The door of an incubator shuts against a flat, painted steel frame and is held only by its seal. This part is the upright length of that seal; each door has two, so 1,200 a year.

Between door and frame there is a gap of 12 mm, which varies a little round the door. The seal's centre line is a rectangle, 761 high, and the parts meet at its corners at 45 degrees. A flexible magnet strip, 9 × 3, has to lie close behind the face that touches the frame and must be free to move towards it. On the door there is a flat strip at least 24 wide for the part to sit on.

Air inside runs from 4 to 80 °C, and the seal is wiped with 70% ethanol every day.

The magnet can only pull the door tight if the face follows the frame, so the section needs a soft middle. I extrude it in EPDM, which bears 80 °C and ethanol, and cut both ends to 45 degrees.

From the door outward there is a base 22 wide, then a hollow bellows with walls of about 0.7 that folds in at its waist, then a head 11.2 wide. The head has a pocket of 9.2 × 3.1 for the magnet, with only 0.8 of rubber between magnet and frame, because the pull drops quickly with distance.

Free height is 12.3 for a gap of 12, so the seal touches there with little force, and the bellows lets the magnet draw the head across where the gap is wider. Along its centre line the piece is 761 long. Once the corners are joined, the mitres also shut the magnet in.

The model, in OpenSCAD:

```openscad
// Gasket stile.

$fn = 96;

eps = 1;

DOOR_GAP = 12;
GASKET_Z = [304, 1065];
GASKET_H = DOOR_GAP + 0.3;

// right halves of the profile, as [y, z]
GASKET = [[11, 0], [11, 1.6], [5.4, 4], [11, 6.4], [11, 7.6], [5.6, 8.2], [5.6, GASKET_H]];
GASKET_ROOMS = [
    [[10, 1.2], [3.7, 4], [10, 6.8]],
    [[4.6, 8.4], [4.6, 11.5]]
];
length = GASKET_Z[1] - GASKET_Z[0];

function both_halves(half) =
    concat(half, [for (i = [len(half) - 1 : -1 : 0]) [-half[i][0], half[i][1]]]);

module profile() {
    difference() {
        polygon(both_halves(GASKET));
        for (room = GASKET_ROOMS)
            polygon(both_halves(room));
    }
}

// plan of the stile, with 45 degree ends that are longest at +y
module mitres() {
    y = GASKET[0][0] + eps;
    translate([0, 0, -eps])
        linear_extrude(height = GASKET_H + 2 * eps)
            polygon([
                [-length / 2 + y, -y],
                [length / 2 - y, -y],
                [length / 2 + y, y],
                [-length / 2 - y, y]
            ]);
}

module gasket() {
    intersection() {
        rotate([90, 0, 90])
            linear_extrude(height = 2 * length, center = true)
                profile();
        mitres();
    }
}

gasket();
```
